Along each flank of a robot runs a groove, 24 mm high and 48 mm deep, from which a safety scanner looks out. At each end the groove must run out into the rounded corner of the body. This part closes it from behind.

- Datum: the point where flank and corner meet, at the groove's mid-height.
- The corner's plastic skin has an inside radius of 314, about a centre 320 in from the flank's face. Its slot, 24 high, ends in a slanted tip 138 to 171 along the outer face.
- The scanner's beam starts 47 in from the flank's face and runs almost parallel to it. Nothing may stand in it.
- A 12 mm ring nut sits behind the skin, 22 above mid-height and 74 along.
- Left and right corners are mirror images; 400 pieces a year in all.
- The inside is seen, and should be glossy black.

The scanner's view sets the form. The channel's back runs straight on from the flank, 48 deep, and never turns into the beam. Since the skin curves away inward, the back meets it about 157 on, and the groove runs out by itself.

A deep channel with a curved flange can't be folded from sheet. At 400 a year a mould pays, and ABS comes out of it glossy without paint. Walls are 2 thick. The channel narrows by 1 a side over its depth, which is the draft, so the tool opens straight.

A 2 mm flange follows the skin's 314 radius and is bonded to it. It reaches 15.5 from mid-height, a bonding strip of 3.5 beside the slot, and stops just short of the ring nut, whose edge is at 16.

The piece is the same above and below its middle. Turned upside down it fits the other hand, so one mould does all four corners.

The part in build123d (millimetres):

```python
"""Groove back. The glossy groove where it runs out round a corner: its back goes straight on, so that the flank's scanner sees past.

x runs along the flank toward the corner, y outward, z up. The datum, where flank and corner meet at the groove's mid-height, is at (450, 500, 0).
"""

import math
from build123d import *

HALF_LENGTH, HALF_WIDTH, FLANK = 810, 500, 450
NOSE_R, CORNER_R = 745, 320
NOSE_CENTRE, CORNER_CENTRE = (HALF_LENGTH - NOSE_R, 0), (FLANK, HALF_WIDTH - CORNER_R)
NOSE_ANGLE = math.asin(CORNER_CENTRE[1] / (NOSE_R - CORNER_R))
NOSE_S = NOSE_R * NOSE_ANGLE
END_S = NOSE_S + CORNER_R * (math.pi / 2 - NOSE_ANGLE)
APRON_T = 2
SHELL_T = 4
BACK = APRON_T + SHELL_T  # inset of the faces to which the skins are bonded
GROOVE_Z, GROOVE_TIP = (207, 231), (518, 551)
GROOVE_DEPTH, GROOVE_T, GROOVE_LAP = 48, 2, 15.5  # a scanner looks along each flank through the groove
DOWN = (Align.CENTER, Align.CENTER, Align.MAX)


def outline(points, plane=Plane.XY):
    """A polygon on a plane; a third number rounds that corner."""
    with BuildSketch() as sketch:
        with BuildLine():
            Polyline(*[p[:2] for p in points], close=True)
        make_face()
        for p in points:
            if len(p) > 2:
                fillet(sketch.vertices().sort_by_distance((*p[:2], 0))[0], p[2])
    return plane * sketch.sketch.face()


def holes(points, d, plane=Plane.XY, depth=None, mode=Mode.SUBTRACT):
    """Holes square to a plane: right through, or to a depth below it."""
    with Locations(*[plane.location * Pos(*p) for p in points]):
        Cylinder(d / 2, depth or 2000, align=DOWN if depth else Align.CENTER, mode=mode)


def wall(s, z=0, inset=0):
    """The tangent plane of the front end at s: x along the outline, y up, z outward."""
    if abs(s) <= NOSE_S:
        (x, y), r, a = NOSE_CENTRE, NOSE_R, s / NOSE_R
    else:
        x, y, r = CORNER_CENTRE[0], math.copysign(CORNER_CENTRE[1], s), CORNER_R
        a = math.copysign(NOSE_ANGLE + (abs(s) - NOSE_S) / CORNER_R, s)
    out = Vector(math.cos(a), math.sin(a))
    return Plane(Vector(x, y, z) + out * (r - inset), (-out.Y, out.X, 0), out)


def across(s):
    """The plane of a section at s: x is the inset, y the height."""
    return Plane(wall(s).origin, -wall(s).z_dir, wall(s).x_dir)


def swept(section, s0, s1, mode=Mode.ADD):
    """Runs an (inset, z) section round the front end."""
    s0, s1 = sorted((s0, s1))
    stations = [s0, *[s for s in (-NOSE_S, NOSE_S) if s0 < s < s1], s1]
    with BuildPart() as run:
        for a, b in zip(stations, stations[1:]):
            r = NOSE_R if abs(a + b) / 2 < NOSE_S else CORNER_R
            revolve(outline(section, across(a)), Axis(wall((a + b) / 2, 0, r).origin, (0, 0, 1)), math.degrees((b - a) / r))
    add(run.part, mode=mode)


def layer(inset0, inset1, z0, z1):
    return [(inset0, z0), (inset1, z0), (inset1, z1), (inset0, z1)]


def groove_channel(more):
    """The groove's section about z = 0, with draft and grown by more, as it runs straight on from the flank."""
    half, y = (GROOVE_Z[1] - GROOVE_Z[0]) / 2 + more, HALF_WIDTH - GROOVE_DEPTH - more
    with BuildPart() as channel:
        extrude(outline([(y, 1 - half), (HALF_WIDTH, -half), (HALF_WIDTH, half), (y, half - 1)], Plane.YZ.offset(FLANK)), CORNER_R, dir=(1, 0, 0))
    return channel.part


def groove_blank():
    with BuildPart() as blank:
        add(groove_channel(GROOVE_T))
        holes([CORNER_CENTRE], 2 * (CORNER_R - BACK), mode=Mode.INTERSECT)
        swept(layer(BACK, BACK + GROOVE_T, -GROOVE_LAP, GROOVE_LAP), GROOVE_TIP[0] - 12, END_S)  # bonding flange
        split(bisect_by=Plane((FLANK, HALF_WIDTH, 0), z_dir=(50, 1, 0)))
    return blank.part


with BuildPart() as back:
    add(groove_blank())
    add(groove_channel(0), mode=Mode.SUBTRACT)

result = back.part
```
